- Holds a 185 g battery pack on the lid of an electronics case, which rides in a backpack and may be turned upside down.
- Datum: middle of the case's back, Y across, Z toward the pack.
- Case: 76 mm wide and 44 mm deep, with firm edges.
- Pack: 60 mm wide and centred. Its top lies at Z = 72, and its long edges are rounded to 8 mm.
- Raised ribs on the case's sides leave a way 38 mm wide.
- The pack is already kept from sliding; only lifting is left to prevent.
- One hand opens and closes it, without tools.
- 50 a year.

A pack of 185 g pulls with 1.8 N when the case hangs upside down. An elastic strip holds it without a buckle and keeps its tension as the bag is knocked about.

At 25 mm wide it fits the 38 mm way, and takes standard hook-and-loop tape of the same width. It is 1 mm thick and 327 mm long. Once round takes 277 mm, which leaves 50 mm of overlap on the case's back for the closure and a free end to pull.

Pulled 25 mm past snug, it stretches only between its sewn-on tapes. The loop tape (60 mm), the hook tape (25 mm) and the ends beyond them (2 and 15 mm) leave 225 of the 327 mm, which stretch by 25 / 225, or 11 percent. The tension is then estimated at 5 N, to be tested. Its two sides lean in over the pack and press it down with about 2 x 5 x 0.94 = 9 N.

The strip is laser-cut from elastic, with plain ends and no holes.

The model, in build123d:

```python
"""Battery strap.

X runs across the case (the brief's Y) and Y toward the pack (the brief's Z). The origin lies 3.5 inside the case, so the case's back is at Y = -3.5.
The wrist and arm figures belong to the product's other straps, and don't shape this one.
"""

import math
from itertools import accumulate
from build123d import *

CUFF_THICK = 1
WRIST_FLAT = 16
WRIST_RADIUS = 24
STRAP_WIDE, WEBBING, BITE = 25, 1, 0.3  # a snug band presses this far into what it goes round
PILE = 0.75
LAP = WEBBING + 2 * PILE
CUFF_RADIUS = WRIST_RADIUS + CUFF_THICK
OVER_LEAD = (-5, 25, 6)
WRIST_STRAP_ROUND = [(WRIST_FLAT / 2, 0, CUFF_RADIUS - BITE), (-WRIST_FLAT / 2, 0, CUFF_RADIUS - BITE), OVER_LEAD,
                     (25, 26, 6), (32, 20.5, 5.5), (WRIST_FLAT / 2, 0, CUFF_RADIUS - BITE + LAP)]
ARM_FLAT = 16
ARM_RADIUS = 35
ARM_STRAP_ROUND = [(ARM_FLAT / 2, 0, ARM_RADIUS), (-ARM_FLAT / 2, 0, ARM_RADIUS), (28, 30.8, 6.5), (ARM_FLAT / 2, 0, ARM_RADIUS + LAP)]
CASE_Y = (-12, 60)
CASE_DEEP = 38
WALL = 2
LID_THICK = 2.4
PLATE_THICK = 1.5
BATTERY = (92, 60, 22)
BATTERY_CORNER = 8
BATTERY_LIFT = 6
CASE_MID = sum(CASE_Y) / 2
LID_TOP, CASE_BACK = CASE_DEEP + LID_THICK, -WALL - PLATE_THICK
BATTERY_Z = LID_TOP + BATTERY_LIFT
EDGE_Y, EDGE_Z, EDGE_RADIUS = CASE_Y[1] - CASE_MID + WALL - 1.5, CASE_BACK + 1.5, 1.5  # the battery strap goes round the case's back edges
BATTERY_STRAP_ROUND = [(EDGE_Y, EDGE_Z, EDGE_RADIUS), (-EDGE_Y, EDGE_Z, EDGE_RADIUS), *[(side * y, z, r) for side in (-1, 1) for y, z, r in [
    (EDGE_Y, LID_TOP - 0.5, EDGE_RADIUS), (BATTERY[1] / 2 - BATTERY_CORNER, BATTERY_Z + BATTERY[2] - BATTERY_CORNER - BITE, BATTERY_CORNER)][::-side]],
    (EDGE_Y - LAP / 2, EDGE_Z - LAP / 2, EDGE_RADIUS + LAP / 2)]
STRAPS = {"Wrist": (WRIST_STRAP_ROUND, -20, -2), "Arm": (ARM_STRAP_ROUND, 47, 0), "Battery": (BATTERY_STRAP_ROUND, -90, -15)}  # circles, the angle at which it starts, the x at which it ends


def band_course(name):
    """A strap's way clockwise round its circles, as arcs and flats: x, y of the centre or the start, the direction outward there, radius (0 on a flat), length."""
    circles, first, end = STRAPS[name]
    normals = [math.atan2(q[1] - p[1], q[0] - p[0]) + math.acos((p[2] - q[2]) / math.dist(p[:2], q[:2])) for p, q in zip(circles, circles[1:])]
    normals, course = [math.radians(first), *normals, -math.pi / 2], []
    for (x, y, radius), following, meets, leaves in zip(circles, [*circles[1:], None], normals, normals[1:]):
        flat = math.sqrt(math.dist((x, y), following[:2]) ** 2 - (radius - following[2]) ** 2) if following else x - end
        course += [(x, y, meets, radius, radius * ((meets - leaves + 1e-9) % math.tau)), (x + radius * math.cos(leaves), y + radius * math.sin(leaves), leaves, 0, flat)]
    return [stretch for stretch in course if stretch[-1] > 1e-6]


def band_side(course, start, end, out):
    """One side of a band, out from its course."""
    edges = []
    for (x, y, normal, radius, long), run in zip(course, [0, *accumulate(stretch[-1] for stretch in course)]):
        a, b = max(start - run, 0), min(end - run, long)
        if b > a and radius:
            edges.append(Edge.make_three_point_arc(*((x + (radius + out) * math.cos(normal - t / radius), y + (radius + out) * math.sin(normal - t / radius)) for t in (a, (a + b) / 2, b))))
        elif b > a:
            edges.append(Edge.make_line(*((x + t * math.sin(normal) + out * math.cos(normal), y - t * math.cos(normal) + out * math.sin(normal)) for t in (a, b))))
    return Wire(edges)


def strap_length(name):
    return sum(stretch[-1] for stretch in band_course(name))


def band(name, start, long, under, thick):
    """A strip along a strap's course, from start; it lies under above that course."""
    inner, outer = (band_side(band_course(name), start, start + long, out) for out in (under, under + thick))
    with BuildPart() as strip:
        with BuildSketch():
            with BuildLine():
                add([inner, outer])
                Line(inner @ 0, outer @ 0)
                Line(inner @ 1, outer @ 1)
            make_face()
        extrude(amount=STRAP_WIDE, dir=(0, 0, -1))
    return strip.part


name = "Battery"

result = band(name, 0, strap_length(name), 0, WEBBING)
```
